- Anchors one end of a tension spring between two sliding aluminium blocks.
- The spring's hook is 0.5 mm wire. Its centreline runs 2.7 mm above the face that carries the post.
- The pull is at most 11 N, parallel to that face, and is never released in use.
- The post stands in a blind hole, 2.5 mm in diameter and 4.6 mm deep.
- The post works in a slot 4.8 mm wide; the surface opposite passes 5.4 mm above the face.
- The hook must not climb off while the slide moves.
- 1,600 a year, for dry indoor air.

Eleven newtons at 2.7 mm is a small moment, so the hole's diameter can carry through as the body. Bending at the face is 11 x 2.7 / 1.53, about 19 MPa.

The post is turned from stainless 303 bar and ground to 2.52 mm, for a press fit with 0.02 mm of interference. It goes in 4 mm, which leaves room for air and chips at the bottom. A 0.25 mm chamfer starts it straight.

A groove 1 mm wide, centred at 2.7 mm, holds the hook at the spring's height. Its neck is 1.4 mm thick, and bending there stays near 20 MPa. Above the groove, 0.9 mm of full diameter keeps the hook from climbing off. The top is 4.1 mm above the face, 1.3 mm short of the passing block.

CAD program (CadQuery, mm):

```python
"""Spring post."""

import cadquery as cq

PRESS = 0.02
WEB = 0.7
EDGE = 0.25
SPRING_Z = 3.4
POST_D, POST_NECK, POST_GROOVE, POST_HEAD = 2.5, 1.4, 1, 1.4
POST_IN = 4
POST_HOOK = SPRING_Z - WEB

groove = (
    cq.Workplane("XY", origin=(0, 0, POST_HOOK - POST_GROOVE / 2))
    .circle(POST_D)
    .circle(POST_NECK / 2)
    .extrude(POST_GROOVE)
)

result = (
    cq.Workplane("XY", origin=(0, 0, -POST_IN))
    .circle((POST_D + PRESS) / 2)
    .extrude(POST_IN + POST_HOOK + POST_HEAD)
    .faces("<Z")
    .edges()
    .chamfer(EDGE)
    .cut(groove)
)
```
